- Small roof that keeps rain, sun and knocks off a robot's lidar.
- Datum: the lidar's axis, on top of its mounting plate; x runs aft.
- The lidar is 88 mm across and 100 high. Its window, from 23 to 90 mm up, must see all round except for a gap of up to 40° straight aft, where a column stands anyway.
- Its plug leaves aft on the centre line, 12 mm above the plate, 14.5 mm in diameter. The hood must come off over the fitted plug.
- The plate reaches to x = 69 and has two 3.2 mm holes at x = 61, 13 mm each side. A cable duct begins at x = 76.3.
- Load: a 20 N push down on the roof's front edge.
- Outdoors, in full sun.
- 100 a year.

Only one support is allowed in the lidar's view, so the roof hangs from a single post behind it. The post is 36 mm wide and its front face is 54 mm from the axis. It hides 2 × atan(18/54) = 37°, inside the 40° gap.

The roof is a 105 mm disc, 9 mm thick, hollowed from below to 96 mm. That leaves a 3.5 mm top and a rim that sheds drips outside the window. It clears the lidar's top by 3 mm at the rim.

An arch 18 mm wide and 21 mm high runs through the post's foot, so the hood lowers over the plug. A 9 mm leg remains on each side, with a 2.2 mm pilot hole for a tapping screw from below. The 20 N push tips the post about its front edge: 20 × 106 / 7 / 2 = 150 N on each screw.

Printed PA12 makes post, roof and arch in one piece without a tool. Paint protects it from the sun.

The part in FreeCAD (millimetres):

```python
"""Lidar hood, drawn where it stands on the robot: the brief's datum lies at x = -297, y = 0, z = 565."""

import FreeCAD as App
import Part
from FreeCAD import Vector

PILOT = 2.2  # for 2.9 mm tapping screws in nylon
UP = Vector(0, 0, 1)


def grid(xs, ys):
    return [(x, y) for x in xs for y in ys]


def both(*values):
    return [s * v for v in values for s in (-1, 1)]


LIDAR_X = -297
LIDAR_Z = 565
HOOD_X = (-243, -221)
HOOD_W = 36
HOOD_CAP = 668
HOOD_SCREWS = grid([-236], both(13))
LIDAR_SOCKET = 12


def pad(x0, x1, y0, y1, z0, z1, radius, way=UP):
    """Box with its edges along the way rounded."""
    box = Part.makeBox(x1 - x0, y1 - y0, z1 - z0, Vector(x0, y0, z0))
    edges = [e for e in box.Edges if abs(e.tangentAt(e.FirstParameter).dot(way)) > 0.9]
    return box.makeFillet(radius, edges)


def make_lidar_hood():
    (x0, x1), h = HOOD_X, HOOD_W / 2
    top = HOOD_CAP + 9
    post = pad(x0, x1, -h, h, LIDAR_Z, HOOD_CAP, 2)
    cap = Part.makeCylinder(52.5, top - HOOD_CAP, Vector(LIDAR_X, 0, HOOD_CAP))
    cap = cap.fuse(pad(LIDAR_X, x1, -h, h, HOOD_CAP, top, 2)).removeSplitter()
    part = post.fuse(cap).removeSplitter()
    part = part.makeFillet(1.8, [e for e in part.Edges if e.CenterOfMass.z > top - 0.01])

    part = part.cut(Part.makeCylinder(48, 5.5, Vector(LIDAR_X, 0, HOOD_CAP)))
    # an arch that goes over the lidar's plug
    part = part.cut(pad(x0, x1, -9, 9, LIDAR_Z - 9, LIDAR_Z + LIDAR_SOCKET + 9, 8, Vector(1, 0, 0)))
    for x, y in HOOD_SCREWS:
        part = part.cut(Part.makeCylinder(PILOT / 2, 10, Vector(x, y, LIDAR_Z), UP))
    return part.removeSplitter()


result = make_lidar_hood()
Part.show(result)
```
